Design the middle section of a steering servo's housing, which carries the motor, sensor and gears. Millimetres from the centre of the servo's base, z up.

Covers meet it at z4.5 (outline 40.7x20.3, R1.5) and z26.5 (inside 37.9x17.5). Four 2 mm screws run through at (±17.7, ±7.45).

Motor, x9.75: Ø17, face z22.2, boss Ø5x1.5, M1.6 threads at y±5.5, Ø1.5 hole at x15.25, Ø3.5 pinion to z26.
Potentiometer, x-10.25: Ø12x5.5, face z23, neck Ø4.5x1.2, Ø3 shaft, terminals 7 wide towards -x. Held by a 2x5 screw for plastics, washer head Ø5.5.
Bearing above it: bore 6, z26.2–28.7, 230 N, in a gear of Ø14, from z28 of Ø16.9.
Bushes: Ø3.54 at x0.85, z23–24.6; Ø2.02 at x10.35, z27.6–29.2.
Wheel Ø15.4 at x0.85, z24.75–25.75, lowered in to mesh with the motor pinion.
Wheel Ø16 at x10.35, z26.15–27.45, with a hollow Ø7 from its underside to z29.35.
Circuit board, x-18.9 to 0.9, 17.4 wide, top z8, held from below.

Seats within 0.06 of true position. 100,000 a year; tools open straight, without slides.

Everything hangs on one deck between z 23 and 24.5, so I mould the section in PA6-GF30 and core it from both ends, with 1.2 mm walls and 0.5 degrees of draft.

Above the deck, a hollow post of 5.99 mm carries the bearing's inner ring with a slide fit. Its wall is about 1.4 mm, for the 230 N. A raised seat bridges the motor pinion and holds the small bush. At full roundness it would reach x 7.15 and block the 15.4 mm wheel, whose rim is at x 8.56. A flat cuts it back to about x 8.64. The two halves of the mould shut off on that flat, so the pinion's window needs no slide. A shut-off needs about 3 degrees; at the 0.5 of the draft the steel faces would rub, wear and let flash into the window. So the flat leans 3 degrees below z 26.3, and only above that 0.5. Its foot comes to about x 8.55, still 0.2 mm clear of the wheel on either side of the window.

Below the deck, a 5.02 mm bore centres the motor's boss and a peg turns the motor to its screw holes. The potentiometer has a ring-shaped pocket and a screw boss beside it, 0.2 mm short so that the screw's head clamps the body. A partition and two ledges stop the board at z 8.2. Lips 1 mm high locate the upper cover.

CAD program (CadQuery, mm):

```python
"""Middle case."""

import math
import cadquery as cq

case_l, case_w, corner_r = 40.7, 20.3, 1.5  # at the lower seam, where it is widest
draft_deg = 0.5
lower_seam = 4.5
upper_seam = 26.5
edge_r = 0.3
wall, floor, deck_t, inside_r = 1.2, 1.3, 1.5, 0.4
deck_z = 24.5  # the gear deck is sunk below the upper seam, which gives the gears their width
lip_h, lip_t, lip_play = 1.0, 0.9, 0.05  # locating lips at the upper seam
side_lips, end_lips = [(-11.9, 6.2), (5.0, 4.0)], [(-1, 0, 8.0), (1, -4.0, 1.8), (1, 4.0, 1.8)]  # (end,) middle and length, clear of the wheels
seam_room_l, seam_room_w = (size - 2 * (wall + (upper_seam - lower_seam) * math.tan(math.radians(draft_deg))) for size in (case_l, case_w))
output_x = -10.25
output_centres, end_centres, motor_centres = 11.1, 9.5, 8.9
centre_x = output_x + output_centres
end_x, motor_x = centre_x + end_centres, centre_x + motor_centres  # the second gear's axis lies beyond the motor's, so that the first wheel drops past its seat
pin_boss_d = 5.6
screw_x, screw_y = 17.7, 7.45
screw_clear_d = 2.2
pilot_d = 1.7
deck_post_r = 2.0
middle_post_r = 2.1
first_wheel_z = 24.75
second_wheel_z = 26.15
spigot_proud = 0.1
thrust_gap = 0.05
hat_h = 4.6
hat_roof = 1.4
edge_break, lead_in = 0.1, 0.3
bush_seat_d = 3.5
end_seat_d = 2.0
bush_l = 1.6
first_pinion_z = first_wheel_z - spigot_proud
second_pinion_z = second_wheel_z + hat_h - hat_roof - spigot_proud
deck_bush_z, end_bush_z = first_pinion_z - thrust_gap - bush_l, second_pinion_z - thrust_gap - bush_l
seat_d, seat_bore, seat_ceiling_z, seat_roof_z, seat_neck_d = 6.4, 4.2, 26.3, 27.5, 4.4  # raised seat over the motor pinion
seat_flat = 1.7  # from its axis, on the first wheel's side
shut_off_deg = 3  # lean of the flat beside the pinion's window, where the mould's halves shut off on it
bearing_bore = 6.0
bearing_w = 2.5
relief_h = 0.3
lower_bearing_z = 26.2
post_d = bearing_bore - 0.01
post_foot_d, post_flat = 7.0, 3.15  # hollow post under the lower bearing
key_z = lower_bearing_z + bearing_w + relief_h
motor_z = 22.2
motor_boss_d = 5.0
motor_boss_h = 1.5
motor_boss_play = 0.02
motor_screw_y = 5.5
motor_screw_clear = 1.8
motor_pad_d = 9.0
motor_pad_w = 4.0
peg_r = 5.5
peg_d = 1.4
peg_h = 1.0
pot_d = 12.0
pot_h = 5.5
pot_bush_d = 4.5
pot_bush_h = 1.2
pot_shaft_d = 3.0
pot_plate_w = 7.0
pot_plate_l = 8.0
pot_play, pot_ring_d, pot_ring_h = 0.1, 14.0, 4.0
pot_screw_r = 7.8
pot_screw_angle = 40
pot_boss_d = 4.2
pot_boss_h = pot_h - 0.2  # short, so that the screw's head bears on the potentiometer
pot_z = deck_z - deck_t
pot_screw_at = (output_x + pot_screw_r * math.cos(math.radians(pot_screw_angle)), pot_screw_r * math.sin(math.radians(pot_screw_angle)))
board_t = 1.0
board_z = 7.0
board_play = 0.2
partition_x, partition_t, ledge_x, ledge_t, ledge_y = 0.4, 1.2, -13.4, 1.1, 7.6


def slope(degrees):
    return math.tan(math.radians(degrees))


def rounded(length, width, r):
    return cq.Sketch().rect(length, width).vertices().fillet(r)


def drafted_block(z_root, z_end, length, width, angle=draft_deg):
    """A block on the z axis, length by width at its root, that narrows toward its end."""
    lean = 2 * abs(z_end - z_root) * slope(angle)
    return (
        cq.Workplane(origin=(0, 0, z_root))
        .rect(length, width)
        .workplane(offset=z_end - z_root)
        .rect(length - lean, width - lean)
        .loft(ruled=True)
    )


def drafted_boss(x, y, z_root, h, d):
    """A round boss that hangs from z_root, d across at its root."""
    return cq.Solid.makeCone(d / 2, d / 2 - h * slope(draft_deg), h, cq.Vector(x, y, z_root), cq.Vector(0, 0, -1))


def room(z_mouth, z_end, post_r):
    """The inside of the case between two heights, with a screw post left in each corner."""
    inset = wall + abs(z_mouth - lower_seam) * slope(draft_deg)
    r = post_r + abs(z_end - z_mouth) * slope(draft_deg)
    posts = (
        cq.Workplane(origin=(screw_x + post_r, screw_y + post_r, z_mouth))
        .placeSketch(
            rounded(4 * post_r, 4 * post_r, post_r),
            rounded(2 * (post_r + r), 2 * (post_r + r), r).moved(cq.Location(cq.Vector(0, 0, z_end - z_mouth))),
        )
        .loft(ruled=True)
        .mirror("XZ", union=True)
        .mirror("YZ", union=True)
    )

    def upright(edge):
        centre = edge.Center()
        return (edge.BoundingBox().zlen > floor and
                max(abs(centre.x) - screw_x, abs(centre.y) - screw_y) > post_r / 4)

    return (
        drafted_block(z_mouth, z_end, case_l - 2 * inset, case_w - 2 * inset)
        .cut(posts)
        .edges().filter(upright).fillet(inside_r + edge_break)
        .edges(">Z" if z_end > z_mouth else "<Z").fillet(inside_r)
    )


def drafted_hole(z_mouth, z_end, d, chamfer_by=0.0, angle=0.0):
    """A cored hole on the z axis, d across at its end, with a lead-in at its mouth."""
    way = math.copysign(1, z_end - z_mouth)
    r = d / 2 + abs(z_end - z_mouth) * slope(angle)
    mouth = [(r + chamfer_by, z_mouth), (r, z_mouth + way * chamfer_by)] if chamfer_by else [(r, z_mouth)]
    return turned([(0, z_mouth), *mouth, (d / 2, z_end), (0, z_end)])


def turned(profile):
    """A solid of revolution about z from its (radius, z) corners."""
    return cq.Workplane("XZ").polyline(profile).close().revolve(360, (0, 0, 0), (0, 1, 0))


def raised_seat():
    """It bridges the motor pinion and holds the end bush. Its flat opens it where the first wheel meshes, and lets that wheel drop past."""
    top = end_bush_z + bush_l - spigot_proud
    seat = turned([(0, deck_z), (seat_d / 2, deck_z), (seat_d / 2, seat_roof_z), (seat_neck_d / 2, seat_roof_z), (seat_neck_d / 2, top), (0, top)])
    # the flat: plain draft above the window's ceiling, the shut-off's lean below it
    brow = -seat_flat - (seat_roof_z - seat_ceiling_z) * slope(draft_deg)
    foot = brow - (seat_ceiling_z - deck_z) * slope(shut_off_deg)
    head = -seat_flat + (top - seat_roof_z) * slope(draft_deg)
    flat = (
        cq.Workplane("XZ")
        .polyline([(-seat_d, deck_z), (foot, deck_z), (brow, seat_ceiling_z), (head, top), (-seat_d, top)])
        .close()
        .extrude(seat_d, both=True)
    )
    return seat.cut(flat).cut(drafted_hole(top, end_bush_z, end_seat_d, lead_in / 2))


def lip_outline(z, inset, outset):
    """The lips at height z: inset is taken off their ends and inner faces, outset is added toward the wall."""
    thick = lip_t - inset + outset
    x, y = (size / 2 - lip_play + outset - thick / 2 for size in (seam_room_l, seam_room_w))
    outline = cq.Workplane(origin=(0, 0, z))
    for middle, length in side_lips:
        outline = outline.pushPoints([(middle, -y), (middle, y)]).rect(length - 2 * inset, thick)
    for end, middle, length in end_lips:
        outline = outline.pushPoints([(end * x, middle)]).rect(thick, length - 2 * inset)
    return outline


ledge_z = board_z + board_t + board_play
case = (
    cq.Workplane(origin=(0, 0, lower_seam))
    .placeSketch(rounded(case_l, case_w, corner_r))
    .extrude(upper_seam - lower_seam, taper=draft_deg)
    .cut(room(lower_seam, pot_z, middle_post_r))
    .cut(room(upper_seam, deck_z, deck_post_r))
)

# lips that locate the top cover, each on a buttress
lean = (upper_seam - deck_z) * slope(draft_deg)
case = (
    case
    .union(lip_outline(deck_z, -lean, wall / 2).extrude(upper_seam - deck_z, taper=draft_deg))
    .union(lip_outline(upper_seam, 0, 0).extrude(lip_h, taper=draft_deg))
    .edges(">Z").chamfer(edge_r / 2)
)

# post of the lower bearing
post_foot = (
    cq.Workplane(origin=(output_x, 0, deck_z))
    .circle(post_foot_d / 2)
    .extrude(lower_bearing_z - deck_z)
    .cut(
        cq.Workplane(origin=(output_x + post_flat, 0, deck_z))
        .box(wall, post_foot_d, lower_bearing_z - deck_z, centered=(False, True, False))
    )
)
post = (
    cq.Workplane(origin=(output_x, 0, lower_bearing_z))
    .circle(post_d / 2)
    .extrude(bearing_w)
    .faces(">Z").edges().chamfer(lead_in)
)
case = case.union(post_foot).union(post).union(raised_seat().translate((end_x, 0, 0)))

# pocket of the potentiometer, with a gap for its terminal plate and a boss for its screw
case = (
    case
    .union(drafted_boss(output_x, 0, pot_z, pot_ring_h, pot_ring_d))
    .union(drafted_boss(*pot_screw_at, pot_z, pot_boss_h, pot_boss_d))
    .cut(drafted_hole(pot_z - pot_boss_h, pot_z, pilot_d, edge_r / 2).translate((*pot_screw_at, 0)))
)
for hole in (
    drafted_hole(pot_z - pot_h, pot_z, pot_d + pot_play, angle=draft_deg),
    drafted_hole(pot_z, pot_z + pot_bush_h + pot_play, pot_bush_d + pot_play, lead_in),
    drafted_hole(pot_z, key_z, pot_shaft_d + 2 * pot_play, angle=draft_deg),
):
    case = case.cut(hole.translate((output_x, 0, 0)))
case = case.cut(
    drafted_block(pot_z, pot_z - pot_ring_h, pot_plate_l, pot_plate_w + pot_play, -draft_deg)
    .translate((output_x - pot_plate_l / 2, 0, 0))
)

# partition beside the motor and two ledges: they keep the board, which is held from below, from lifting
reach = case_w / 2 - wall / 2
case = case.union(drafted_block(pot_z, ledge_z, partition_t, 2 * reach).translate((partition_x, 0, 0)))
for side in (-1, 1):
    case = case.union(
        drafted_block(pot_z, ledge_z, ledge_t, reach - ledge_y).translate((ledge_x, side * (ledge_y + reach) / 2, 0))
    )

# motor pad with its peg, and the boss of the centre pin's bush
pad_h = pot_z - motor_z
pad = (
    cq.Workplane(origin=(0, 0, motor_z))
    .pushPoints([(motor_x, 0)]).circle(motor_pad_d / 2).extrude(pad_h)
    .pushPoints([(motor_x, 0)]).slot2D(2 * motor_screw_y + motor_pad_w, motor_pad_w, 90).extrude(pad_h)
    .pushPoints([(motor_x + peg_r / 2, 0)]).slot2D(peg_r + 2 * peg_d, 2 * peg_d).extrude(pad_h)
    .pushPoints([(centre_x, 0)]).circle(pin_boss_d / 2).extrude(pad_h)
)
peg = (
    cq.Workplane(origin=(motor_x + peg_r, 0, motor_z - peg_h))
    .circle(peg_d / 2)
    .extrude(peg_h)
    .faces("<Z").edges().chamfer(lead_in)
)
case = (
    case
    .union(pad)
    .union(peg)
    .cut(drafted_hole(deck_z, deck_bush_z, bush_seat_d, lead_in / 2).translate((centre_x, 0, 0)))
    .cut(drafted_hole(motor_z, motor_z + motor_boss_h + pot_play, motor_boss_d + motor_boss_play, lead_in).translate((motor_x, 0, 0)))
    .cut(drafted_hole(motor_z, seat_ceiling_z, seat_bore, angle=draft_deg).translate((motor_x, 0, 0)))
)
for y in (-motor_screw_y, motor_screw_y):
    case = case.cut(drafted_hole(motor_z, deck_z, motor_screw_clear).translate((motor_x, y, 0)))
for x in (-screw_x, screw_x):
    for y in (-screw_y, screw_y):
        case = case.cut(drafted_hole(lower_seam, upper_seam, screw_clear_d, angle=draft_deg).translate((x, y, 0)))

result = case
```
